The middle of a servo motor's body: it holds the stator, carries its heat away and joins two end shields. Positions run from the front face; angles are from the connector side.

- 97 mm between the shields, each with a 79 mm spigot 5 mm long; behind its spigot the front shield goes on, 76.4 mm across, to 12.1
- Steel stator stack 78.15 mm across, from 25.1 to 76.9, dropped in from the rear while the housing is hot; its resin and board need room behind
- Two 3 mm pins at 180°, at 30.1 and 72.1, key the stack
- Four M3 screws run right through on a 94 mm circle, at 60° and every 90° on
- A 3 mm dowel from each shield on that circle at 30°; the spigots alone must centre
- Heads of M6 flange bolts, 10 mm across, on a 100 mm circle at 45° and every 90° on
- Room 100 mm square; torque 7.91 N m; up to 115 °C
- 20,000 a year

Screw channels, dowel slot and bolt clearance all run the full length, so an extrusion gives them for nothing. It is 6063-T6, 88 mm across, sawn a little long and then faced to 97 mm, square to the bores, as the shields sit on its ends.

The corners drop back to an 84 mm tube, which leaves 3 mm inside each M6 head. Four arms, 56 mm wide, pass the heads with 2.4 mm to spare and hold the 3.8 mm screw channels. The dowel's slot measures 4 mm radially and 3.2 across, so it sets the angle and leaves centring to the spigot. Two shallow grooves run along each side.

The seat is bored to 78 mm for 0.15 mm of shrink. At 115 °C the aluminium outgrows the steel by about 0.085 mm, so the stack stays held. The first 14 mm is bored to 79, which clears the front shield, as that ends at 12.1. From there to the seat the raw 76 mm bore stays as a 1 mm shoulder for the stack. The last 18 mm is bored to 79, so the stack passes freely to its seat. Seat and both spigot bores are cut in one chucking, which keeps them in line.

CAD program (CadQuery, mm):

```python
"""Stator housing."""

import math
import cadquery as cq

LEAD_IN = 0.5
PIN_D, PIN_FIT = 3, 0.02  # ISO 2338 pins, pressed into reamed holes
FLANGE_T = 9.9
TIE_CIRCLE = 94
TIE_ANGLE = 60
DOWEL_ANGLE = 30
DOWEL_CHANNEL = 3.2
DOWEL_SLOT = 4  # its extruded channel is a radial slot, so that the spigot alone centres the shield
HOUSING, HOUSING_L, ARM, TUBE_D = 88, 97, 56, 84
CROWN, GROOVE_FROM, GROOVE_TO, RIDGE_FROM, GROOVE_DEPTH = 10, 14.5, 16.7, 18.5, 3
RAW_BORE = 76
SPIGOT_D = 79
FRONT_BORE_L, REAR_BORE_L, TIE_CHANNEL = 14, 18, 3.8
KEY_PIN_Z = (40, 82)
STACK_Z = 35
STATOR_D = 78


def polar(radius, degrees):
    return radius * math.cos(math.radians(degrees)), radius * math.sin(math.radians(degrees))


def outline(corners):
    """A sketch through corners (u, v) or (u, v, corner radius)."""
    points = [c[:2] for c in corners]
    sketch = cq.Sketch().polygon(points + points[:1])
    for u, v, radius in (c for c in corners if len(c) == 3):
        sketch = sketch.vertices(cq.selectors.NearestToPointSelector((u, v, 0))).fillet(radius).reset()
    return sketch


def turned(corners):
    """A half section (radius, z) revolved about Z."""
    return cq.Workplane("XZ").polyline(corners).close().revolve(360, (0, 0), (0, 1))


DOWEL_AT = polar(TIE_CIRCLE / 2, DOWEL_ANGLE)
REAMED_D = PIN_D - PIN_FIT


def extrusion():
    high, low = HOUSING / 2, HOUSING / 2 - GROOVE_DEPTH
    root = math.sqrt((TUBE_D / 2) ** 2 - (ARM / 2) ** 2)
    half = [(ARM / 2, root - 2), (ARM / 2, high, 1), (RIDGE_FROM, high, 1), (GROOVE_TO, low, 0.8), (GROOVE_FROM, low, 1.5), (CROWN, high, 1.5)]
    arm = cq.Workplane("XY").placeSketch(outline(half + [(-c[0], *c[1:]) for c in reversed(half)])).extrude(HOUSING_L)
    body = cq.Workplane("XY").circle(TUBE_D / 2).extrude(HOUSING_L)
    for i in range(4):
        body = body.union(arm.rotate((0, 0, 0), (0, 0, 1), 90 * i))

    def at_root(edge):
        c = edge.Center()
        return abs(math.hypot(c.x, c.y) - TUBE_D / 2) < 0.01 and min(abs(c.x), abs(c.y)) > ARM / 2 - 0.1

    body = body.edges("|Z").filter(at_root).fillet(1.5)
    bore = cq.Workplane("XY").circle(RAW_BORE / 2).extrude(HOUSING_L)
    ties = cq.Workplane("XY").polarArray(TIE_CIRCLE / 2, TIE_ANGLE, 360, 4).circle(TIE_CHANNEL / 2).extrude(HOUSING_L)
    dowel = cq.Workplane("XY").pushPoints([DOWEL_AT]).slot2D(DOWEL_SLOT, DOWEL_CHANNEL, DOWEL_ANGLE).extrude(HOUSING_L)
    return body.cut(bore).cut(ties).cut(dowel)


mouth, seat, shoulder, rear = SPIGOT_D / 2, STATOR_D / 2, STACK_Z - FLANGE_T, HOUSING_L - REAR_BORE_L
housing = extrusion()
# Spigot bores and the stator's seat
housing = housing.cut(turned([(0, 0), (mouth + LEAD_IN, 0), (mouth, LEAD_IN), (mouth, FRONT_BORE_L), (0, FRONT_BORE_L)]))
housing = housing.cut(turned([(0, shoulder), (seat, shoulder), (seat, rear - 1), (mouth, rear), (mouth, HOUSING_L - LEAD_IN), (mouth + LEAD_IN, HOUSING_L), (0, HOUSING_L)]))
# Holes for the key pins
housing = housing.cut(cq.Workplane("YZ").pushPoints([(0, z - FLANGE_T) for z in KEY_PIN_Z]).circle(REAMED_D / 2).extrude(-HOUSING))

result = housing
```
